- Extends a small encoder's shaft upward so that it can carry a measuring gear.
- Datum: the encoder's mounting face, z upward along its shaft.
- Encoder: its pilot ends at z = 3. The shaft is 6 mm in diameter, ends at z = 15.5 and has a flat 0.5 mm deep from z = 6 up.
- The plate above the face has a 25 mm hole up to z = 10.
- Gear: 12 mm bore with a 4 mm keyway, 11.5 mm long, to sit from z = 18.5 to 30.
- The vehicle's chassis is at z = 37.5.
- It turns slowly and carries only the encoder's drag, but the gear must not slip.
- Damp, dusty air. 600 a year.

With only the encoder's drag to carry, grip and height matter more than strength. The spindle is turned from stainless 303, which machines well and needs no coating on its fits.

Its lower hub is 23 mm across and starts at z = 4, 1 mm above the encoder's pilot and 1 mm clear in the plate's hole. A reamed 6 mm bore, 12.5 mm deep, takes 11.5 mm of shaft. An M4 set screw at z = 13 presses on the shaft's flat. It lies 3 mm above the plate, so a key still reaches it after assembly.

The hub ends at z = 18.5 and forms the gear's shoulder. Above it the spindle is 11.96 mm in diameter, a sliding fit. A seat for a 4 × 8 mm key stops the gear from turning, and a circlip groove at z = 30 holds it down. The top is at z = 34.5, 3 mm below the chassis.

The model, in build123d:

```python
"""Sensor spindle, z from its lower end, which lies 4 mm above the encoder's mounting face."""

from math import hypot
from build123d import *

KEYWAY = {4: (2.5, 1.8), 5: (3, 2.3), 6: (3.5, 2.8)}  # DIN 6885: depth in the shaft, in the hub
SLIP = 0.02
LEAD = 0.5
SENSOR_SHAFT = (6, 15.5)
SPINDLE_HUB_R = 11.5
SPINDLE_HUB_L = 14.5
SPINDLE_D = 12
SPINDLE_L = 30.5
SPINDLE_BORE_L, SPINDLE_SCREW_Z, SPINDLE_KEY = 12.5, 9, (4, 8, 17)
SENSOR_GEAR_L = 11.5
SPINDLE_GROOVE = (11.5, SPINDLE_HUB_L + SENSOR_GEAR_L, 1.1)  # DIN 471. A groove: diameter, where it begins, wide
SPINDLE_PROFILE = [(0, 0), (SPINDLE_HUB_R, 0, LEAD), (SPINDLE_HUB_R, SPINDLE_HUB_L, LEAD), (SPINDLE_D / 2 - SLIP, SPINDLE_HUB_L),
                   (SPINDLE_D / 2 - SLIP, SPINDLE_L, LEAD), (0, SPINDLE_L)]
DOWN = (Align.CENTER, Align.CENTER, Align.MAX)


def below(points, z):
    """Places on a face that looks along -z."""
    return [Location((x, y, z), (180, 0, 0)) for x, y in points]


def corners(profile):
    """A profile with its chamfers cut."""
    points = []
    for before, (r, z, *size), after in zip(profile[-1:] + profile, profile, profile[1:] + profile[:1]):
        if not size:
            points.append((r, z))
            continue
        for other in (before, after):
            share = size[0] / hypot(other[0] - r, other[1] - z)
            points.append((r + (other[0] - r) * share, z + (other[1] - z) * share))
    return points


def section(profile):
    with BuildSketch(Plane.XZ) as half:
        with BuildLine():
            Polyline(corners(profile), close=True)
        make_face()
    return half.sketch


def band(inside, outside, start, width):
    return section([(inside / 2, start), (outside / 2, start), (outside / 2, start + width), (inside / 2, start + width)])


def groove(size, mouth):
    """A ring groove, open toward the diameter of its mouth."""
    diameter, start, width = size
    revolve(band(diameter, mouth, start, width), Axis.Z, mode=Mode.SUBTRACT)


def holes(places, diameter, depth):
    with Locations(*places):
        Cylinder(diameter / 2, depth, align=DOWN, mode=Mode.SUBTRACT)


def reamed(places, size, depth):
    """Blind H7 holes, drilled a little deeper."""
    holes(places, size, depth)
    holes(places, size - 0.2, depth + 0.6)


def keyseat(diameter, key):
    """The seat of a DIN 6885 A key, on the shaft's +x side."""
    width, length, start = key
    floor = Plane((diameter / 2 - KEYWAY[width][0], 0, start + length / 2), x_dir=(0, 0, 1), z_dir=(1, 0, 0))
    with BuildSketch(floor) as seat:
        SlotOverall(length, width)
    extrude(seat.sketch, width, mode=Mode.SUBTRACT)


with BuildPart() as spindle:
    revolve(section(SPINDLE_PROFILE), Axis.Z)
    groove(SPINDLE_GROOVE, SPINDLE_D)
    reamed(below([(0, 0)], 0), SENSOR_SHAFT[0], SPINDLE_BORE_L)
    keyseat(SPINDLE_D, SPINDLE_KEY)
    holes([Location((SPINDLE_HUB_R, 0, SPINDLE_SCREW_Z), (0, 90, 0))], 4, SPINDLE_HUB_R)

result = spindle.part
```
